This arm pushes the left half of a small dozer blade on a mower. It hinges on a boss, 24.8 mm in diameter and 63 mm long, that lies crosswise; from that axis, the blade's back is 425 mm straight ahead. The blade's wing runs forward by 7 degrees toward the outside, and its lower edge leans 9 degrees forward. A 32 mm cross tube, which takes the lifting actuator, meets the arm's inner side 278 mm ahead. The arm swings from 4 degrees up to 21 degrees down, and must clear a frame bar that begins 42 mm behind the hinge and 32 mm above it. A stone may put 1,700 N on this end of the blade, at an edge up to 165 mm below the cross tube's joint. Soil and water get everywhere. 300 a year.

The stone's push bends the arm most at the cross tube: 1,700 × 0.165 = 281 N m. S235 box tube of 40 × 40 × 2.5 mm has a modulus of about 4,200 mm³, so it sees 67 MPa. A 30 mm tube would be strong enough at 130 MPa, but the hinge boss would leave only 2.5 mm of wall above and below its hole.

The front end is sawn with a compound mitre, so that the tube lies flat on the swept and leaning wing. The weld then has no gap to bridge, and the cut sets the blade's angle without a bracket.

A 25 mm hole through both walls takes the boss. The tube runs on 22 mm behind the hinge, which leaves 9.5 mm of metal for the weld. The tail's corners turn within 30 mm of the hinge, so they clear the frame bar at every angle. The arm is coated after welding.

A cap shuts the tail: a 3 mm plate, 37 mm square, welded all round before coating, as the boss and the blade must be too. The blade shuts the front end, so with an open tail and the blade down, soil and water would run in through the 5 mm gaps above and below the boss, and stay against the blade, where the coating hardly reaches. The cap's corners turn within 32 mm of the hinge, and the frame bar's edge is 53 mm away.

CAD program (CadQuery, mm):

```python
"""Left dozer arm."""

import math
import cadquery as cq

TUBE_WALL = 2.5
TUBE_R = 4
BOSS_D = 25
DOZER_PIVOT = (1172, 228)
DOZER_ARM_X, DOZER_ARM, DOZER_ARM_TAIL = 190, 40, 22
DOZER_CAP, DOZER_CAP_T = 37, 3  # leaves 1.5 of the tube's end on each side for the weld
DOZER_CREASE, DOZER_LEAN, DOZER_SWEEP = (1567, 270), math.radians(9), math.radians(7)
DOZER_NORMAL = cq.Vector(
    -math.sin(DOZER_SWEEP),
    math.cos(DOZER_SWEEP) * math.cos(DOZER_LEAN),
    math.cos(DOZER_SWEEP) * math.sin(DOZER_LEAN),
)  # of the right wing
DOZER_ARM_L = (cq.Vector(0, *DOZER_CREASE) - cq.Vector(DOZER_ARM_X, *DOZER_PIVOT)).dot(DOZER_NORMAL) / DOZER_NORMAL.y


def box_section(w, h, length):
    outer = cq.Workplane("YZ").rect(w, h).extrude(length).edges("|X").fillet(TUBE_R)
    inner = (
        cq.Workplane("YZ")
        .rect(w - 2 * TUBE_WALL, h - 2 * TUBE_WALL)
        .extrude(length)
        .edges("|X")
        .fillet(TUBE_R - TUBE_WALL)
    )
    return outer.cut(inner)


side = -1

wing = cq.Plane(
    origin=(DOZER_ARM_L, 0, 0),
    normal=(DOZER_NORMAL.y, -side * DOZER_NORMAL.x, DOZER_NORMAL.z),
)
beyond_wing = cq.Workplane(wing).rect(4 * DOZER_ARM, 4 * DOZER_ARM).extrude(4 * DOZER_ARM)
boss_hole = cq.Workplane("XZ").circle(BOSS_D / 2).extrude(DOZER_ARM, both=True)

# the cap keeps soil and water out of the tube
cap = cq.Workplane("XY", origin=(-DOZER_ARM_TAIL - DOZER_CAP_T, 0, 0)).box(
    DOZER_CAP_T, DOZER_CAP, DOZER_CAP, centered=(False, True, True)
)

result = (
    box_section(DOZER_ARM, DOZER_ARM, DOZER_ARM_L + 2 * DOZER_ARM)
    .translate((-DOZER_ARM_TAIL, 0, 0))
    .cut(beyond_wing)
    .cut(boss_hole)
    .union(cap)
)
```
